Body for a short enclosed linear axis, 300 a year. Heights are from its underside, lengths from its lower end. A carriage 32 wide runs inside, its lowest face 8 up. Its balls run on two hardened strips, centred 14 up with faces 34 apart, which the body must hold along their length. Each is 3 thick, 6.2 wide at the back and 5.0 at the face, with 14° flanks. Blocks up to 54 wide close the ends at 0 and 245, each on four M3 at ±22.5, 5.5 and 16.5 up. Side covers stand 20.5 up, with M3 threads at ±23, 43, 118 and 218 along. A plate beneath holds the body by M4 at ±10, 45 and 200 along, with 4 mm dowels on the centre line at 60 and 185. The screw, 30 up, pushes the upper block away with 720 N.

The section is constant, so I extrude it in 6063-T6 and mill only what sets position: underside, top, channel and strip seats. The floor is 7 mm, which clears the carriage by 1 mm and is threaded right through for the M4 screws.

The walls are 10 mm thick. A 3 mm seat leaves 6.4 mm behind each strip, but less where M3 threads pass behind it: 1.5 mm at the cover screws and 1 mm at the upper end screws. The hard strip bridges the 3 mm holes at the cover screws. It can't bridge those at its own ends, but they are only 8.5 mm deep, and the carriage's loaded balls stay at least 34 mm from either end. The seat starts as a plain slot, so the strip goes in from the side. A roller then presses a notch 1.7 mm deep above and below it, which folds the lips onto the sloping flanks and grips the strip along its whole length without screws.

The push acts well above the end screws and tips the block about its lower edge, so the upper two M3 take about 600 N each. Their threads are 7 mm deep. One dowel hole is round and the other is a 6 mm slot, so a small error in spacing can't bind.

The part in FreeCAD (millimetres):

```python
"""Short body."""

import math
import FreeCAD as App
import Part
from FreeCAD import Vector

REAR = Vector(0, 1, 0)
FRONT = Vector(0, -1, 0)
UP = Vector(0, 0, 1)
DOWN = Vector(0, 0, -1)
PITCH = {2.5: 0.45, 3: 0.5, 4: 0.7, 5: 0.8, 6: 1.0, 8: 1.25}
MODULE_DOWEL = (4, 10)
DOWEL_FIT, DOWEL_LEAD_IN = 0.02, 0.3  # a hole is reamed so much under size to hold a dowel, and so much over to slip on it
LONG_STROKE, SHORT_STROKE = 200, 100
END_ROOM = 72.5  # from the body's end to the middle of the carriage on its buffer, which can give 5 before anything else meets
LONG, SHORT = LONG_STROKE + 2 * END_ROOM, SHORT_STROKE + 2 * END_ROOM
BODY_W, BODY_H = 54, 22
BODY_FLOOR, CHANNEL_W = 7, 34
BAND_Z, BAND_DEPTH = (5, 16), 0.6  # shallow band along each side
LEDGE_X, LEDGE_FIRST, LEDGE_LAST, LEDGE_PITCH = 23, 43, 27, 100
END_SCREW_X, END_SCREW_Z = 22.5, (5.5, 16.5)
FIXING_X, FIXING_Y = 10, {LONG: (85, 175, 265), SHORT: (45, 200)}
LOCATING_Y, LOCATING_SLOT = 60, 6  # a dowel hole so far from the lower end, which is y = 0, and a slot as far from the upper end; the slot's length
BALL_Z = 14
RACE_W, RACE_T, RACE_LAND, RACE_FLANK = 6.2, 3, 0.6, 14
RACE_FACE = RACE_W - 2 * (RACE_T - RACE_LAND) * math.tan(math.radians(RACE_FLANK))
SEAT_PLAY, STAKE_Z, STAKE_W, STAKE_DEPTH = 0.03, 4.3, 1, 1.7  # a side in the open seat; the roller's notches above and below it
LEDGE_T = 1.5
BODY_TOP = BODY_H - LEDGE_T


def grid(xs, ys, zs):
    return [Vector(x, y, z) for x in xs for y in ys for z in zs]


def pair(size, middle=0):
    return middle - size, middle + size


def core(m, depth):
    """Diameter and depth of the drill under a thread."""
    return round(m - PITCH[m], 2 if m < 3.5 else 1), depth + 3 * PITCH[m]


def drilled(at, out, d, depth):
    """Cylinders to cut, from their mouths into the face that looks out."""
    return [Part.makeCylinder(d / 2, depth, p, out * -1) for p in at]


def tapped(at, out, m, depth, through=False):
    """Threads are plain, at their major diameter."""
    tools = drilled(at, out, m, depth)
    if not through:
        tools += drilled(at, out, *core(m, depth))
    return tools


def reamed(at, out, d, depth):
    countersink = d + 2 * DOWEL_LEAD_IN
    return drilled(at, out, d, depth) + [
        Part.makeCone(countersink / 2, d / 2, (countersink - d) / 2, p, out * -1) for p in at]


def ledge_ys(length):
    return [LEDGE_FIRST, *range(int(length) - LEDGE_LAST, LEDGE_FIRST, -LEDGE_PITCH)]


def locating_ys(length):
    return LOCATING_Y, length - LOCATING_Y


def body_holes(length):
    """For the side covers (whose screws also hold the buyer's switch brackets), the fixing screws, a dowel, and the blocks at both ends."""
    return (tapped(grid(pair(LEDGE_X), ledge_ys(length), [BODY_TOP]), UP, 3, 5.5)
            + tapped(grid(pair(FIXING_X), FIXING_Y[length], [0]), DOWN, 4, BODY_FLOOR, True)
            + reamed([Vector(0, LOCATING_Y, 0)], DOWN, MODULE_DOWEL[0] + DOWEL_FIT, BODY_FLOOR)
            + tapped(grid(pair(END_SCREW_X), [0], END_SCREW_Z), FRONT, 3, 7)
            + tapped(grid(pair(END_SCREW_X), [length], END_SCREW_Z), REAR, 3, 7))


def mirrored(half):
    """A whole outline from its right half, which runs upward."""
    return [*half, *[(-x, z) for x, z in reversed(half)]]


def outline(corners):
    """A face across the module through corners (x, z)."""
    points = [Vector(x, 0, z) for x, z in corners]
    return Part.Face(Part.makePolygon(points + points[:1]))


def race_seat(face_x, way, staked):
    """Corners, rising, of a raceway's seat in the wall at face_x; it lies to that way. Until it is staked, it is a plain slot."""
    if staked:
        half = [(0, STAKE_Z + STAKE_W / 2), (STAKE_DEPTH, STAKE_Z), (0, STAKE_Z - STAKE_W / 2),
                (0, RACE_FACE / 2), (RACE_T - RACE_LAND, RACE_W / 2), (RACE_T, RACE_W / 2)]
    else:
        half = [(0, RACE_W / 2 + SEAT_PLAY), (RACE_T, RACE_W / 2 + SEAT_PLAY)]
    return [(face_x + way * deep, BALL_Z - z) for deep, z in half] + [(face_x + way * deep, BALL_Z + z) for deep, z in reversed(half)]


def body_section(staked=True):
    side, wall = BODY_W / 2, CHANNEL_W / 2
    seat = race_seat(wall, 1, staked)
    return outline(mirrored([(side, 0), (side, BAND_Z[0]), (side - BAND_DEPTH, BAND_Z[0] + BAND_DEPTH),
                             (side - BAND_DEPTH, BAND_Z[1] - BAND_DEPTH), (side, BAND_Z[1]),
                             (side, BODY_TOP), (wall, BODY_TOP), *seat[::-1], (wall, BODY_FLOOR)]))


def slot(y, overall, width, height):
    """A slot along y, standing on z = 0 with its middle at y."""
    r = width / 2
    low, high = pair(overall / 2 - r, y)
    edges = [Part.LineSegment(Vector(r, low, 0), Vector(r, high, 0)).toShape(),
             Part.Arc(Vector(r, high, 0), Vector(0, high + r, 0), Vector(-r, high, 0)).toShape(),
             Part.LineSegment(Vector(-r, high, 0), Vector(-r, low, 0)).toShape(),
             Part.Arc(Vector(-r, low, 0), Vector(0, low - r, 0), Vector(r, low, 0)).toShape()]
    return Part.Face(Part.Wire(edges)).extrude(Vector(0, 0, height))


length = SHORT
staked = True

body = body_section(staked).extrude(Vector(0, length, 0))

# the long edges of the underside
bottom_edges = [e for e in body.Edges
                if abs(e.CenterOfMass.z) < 1e-4 and abs(abs(e.CenterOfMass.x) - BODY_W / 2) < 1e-4]
body = body.makeFillet(0.8, bottom_edges)

body = body.cut(slot(locating_ys(length)[1], LOCATING_SLOT, MODULE_DOWEL[0] + DOWEL_FIT, BODY_FLOOR))
for hole in body_holes(length):
    body = body.cut(hole)

result = body.removeSplitter()
Part.show(result)
```
